Two formed plastic half-shells, 3 mm thick, meet edge to edge in an upright seam on each side of an egg-shaped body. Their thin edges alone give too little area for adhesive, and they tend to spring out of line. Something behind each seam must line them up and join them. The front half goes on first; the rear one is then pushed home. The seam is free between a leg opening that ends about 350 mm above the floor and an arm opening that starts at 1,018 mm. Steel hoops run round the inside, at least 4 mm from the wall at the seams. The wall curves both ways, and the halves are mirror images. It stays hidden, in damp air. Two per figure, so 24 a year.

The strip has to follow a wall that curves both ways, so flat stock would touch only in places. At 24 a year a forming tool for it isn't worth making. It is sintered in PA12, straight from the shells' inner surface, with room for the bond line.

It is 40 mm wide, 20 mm on each half, so each edge gets a bond nearly seven times as wide as its own 3 mm. It is 2 mm thick, which fits the 4 mm between wall and hoops. It runs from 390 to 980 mm in height, clear of both openings.

Bonded to the front half first, it leaves a 20 mm tongue that guides the rear half into line. Since front and rear are mirror images, the same piece turned by 180° fits the other side. Nobody sees it, so it is left bare.

The model, in build123d:

```python
"""Body strip."""

from functools import cache
from build123d import *

SKIN = 3
GLUE = 0.1  # bond lines are drawn this thin; the shop dresses each to 0.5 or more for a gap-filling adhesive
SINK = 12  # a formed half stops this far short of its widest section, for draft
TOOL_BELOW = 6  # a forming tool runs on this far past the trim line
EGG = [(0, 245), (160, 280), (270, 353), (329, 420), (388, 520), (413, 600), (424, 700), (423, 800), (412, 890), (386, 990), (343, 1090), (295, 1170), (250, 1230), (200, 1280), (115, 1335), (0, 1358)]
BODY_DEPTH = 0.9  # depth over width
STRIP_T, BODY_STRIP_W, BODY_STRIP_Z = 2, 40, (390, 980)  # lines each side seam between foot and arm


def profile(points):
    """A smooth rising outline; one that starts on the axis is closed at both poles."""
    return Edge.make_spline([Vector(r, 0, z) for r, z in points], None if points[0][0] else [Vector(1, 0, 0), Vector(-1, 0, 0)])


def flattened(solid, x, y, z=1):
    return solid.transform_geometry(Matrix([[x, 0, 0, 0], [0, y, 0, 0], [0, 0, z, 0]]))


def oval(points, depth, wall=0):
    """The outline (radius, height) turned about z and flattened in y; with wall, the room inside."""
    outline, widest = profile(points), max(r for r, z in points)
    line = [(p.X - wall * t.Z, p.Z + wall * t.X) for p, t in ((outline @ (k / 40), outline % (k / 40)) for k in range(41))]
    with BuildPart() as turned:
        with BuildSketch(Plane.YZ):
            with BuildLine():
                if points[0][0]:
                    Spline(*line)
                    Polyline(line[0], (0, line[0][1]), (0, line[-1][1]), line[-1])
                else:
                    Spline(*line, tangents=[(1, 0), (-1, 0)])
                    Line(line[0], line[-1])
            make_face()
        revolve(axis=Axis.Z)
    return flattened(turned.part.solid(), 1, (depth * widest - wall) / (widest - wall))


def box(x=(-1000, 1000), y=(-1000, 1000), z=(-1000, 2200)):
    return Solid.make_box(x[1] - x[0], y[1] - y[0], z[1] - z[0], Plane((x[0], y[0], z[0])))


@cache
def egg_front(wall=0):
    """The front of the body, a little past its seam."""
    return (Pos(0, SINK, 0) * oval(EGG, BODY_DEPTH, wall) & box(y=(-1000, TOOL_BELOW))).solid()


front = egg_front
width = BODY_STRIP_W
x = (0, 1000)
z = BODY_STRIP_Z

with BuildPart() as strip:
    add(front(SKIN + GLUE) & box(x, (-width / 2, 0), z))
    add(front(SKIN + GLUE + STRIP_T), mode=Mode.SUBTRACT)
    mirror(about=Plane.XZ)

result = strip.part
```
